Three motor leads leave a speed controller's case through a notch in its end wall, and water must not follow them in.

The wall is 3 mm thick and leans in 2 degrees. The notch is open at the case's rim, 44 mm wide there and 22.2 mm high, with sides that close in by 3 degrees each. The lid's flat gasket later covers the open side and presses on whatever fills the notch.

The leads are 16 mm² silicone cable, side by side at 12 mm pitch, the middle one central, 16 mm from the rim. They end in 8 mm bullet plugs, which are pushed through from outside to sockets on the board. They carry about 90 A and get warm.

The case hangs under a rotor in spray mist and is hosed daily. Four in each drone, 12,000 a year.

The notch tapers and the leads must push through, which calls for a shaped rubber block. EPDM takes the heat and the weather, and it is pressed in a simple two-part mould.

The body follows the notch up to 0.1 mm oversize on every side, so it is lightly squeezed when it goes in. On the open side it stands 0.1 mm proud of the rim at the wall's inner face. It lies square to the leaning wall and has a degree of draft, so at the outer face it is 0.06 mm short of the rim. The lid's gasket is 1 mm thick and squeezed to 0.8 mm on the rim; it has 0.86 mm there, and still presses on rubber rather than bridging a gap. It is 6 mm long through a 3 mm wall.

A 2 mm flange inside reaches 3 mm past the notch on each side at the rim. A pull on the leads draws it against the wall; glue seals and holds it the other way.

The three holes are 7.4 mm. An 8 mm plug stretches its hole a little and passes, so the leads can be changed without opening the case.

The model, in CadQuery:

```python
"""Lead gland. The origin is at the notch's mid-height on the wall's inner face; the case's rim is at y = -11.1, and z points out through the wall."""

import cadquery as cq

ESC_RIM = 34.8
PHASE_PITCH = 12
LEAD_HOLE = 7.4
NOTCH_W, NOTCH_TOP = 44, 57

NOTCH_H = NOTCH_TOP - ESC_RIM
NOTCH_PLAN = [
    (NOTCH_W / 2 - 0.1, 0.1 - NOTCH_H / 2),
    (NOTCH_W / 2 - 1.3, NOTCH_H / 2 - 0.15),
    (1.3 - NOTCH_W / 2, NOTCH_H / 2 - 0.15),
    (0.1 - NOTCH_W / 2, 0.1 - NOTCH_H / 2),
]
GLAND_HOLES = [(k * PHASE_PITCH, 5) for k in (-1, 0, 1)]  # the phases' bullet plugs go in through them

plug = (
    cq.Workplane("XY")
    .polyline(NOTCH_PLAN)
    .close()
    .offset2D(0.2, "intersection")
    .extrude(6, taper=1)
)

flange = (
    cq.Workplane("XY", origin=(0, 0.15, 0))
    .placeSketch(cq.Sketch().rect(50, NOTCH_H - 0.3).vertices().fillet(1))
    .extrude(-2, taper=1)
)

holes = (
    cq.Workplane("XY", origin=(0, 0, -2))
    .pushPoints(GLAND_HOLES)
    .circle(LEAD_HOLE / 2)
    .extrude(8)
)

result = plug.union(flange).cut(holes)
```
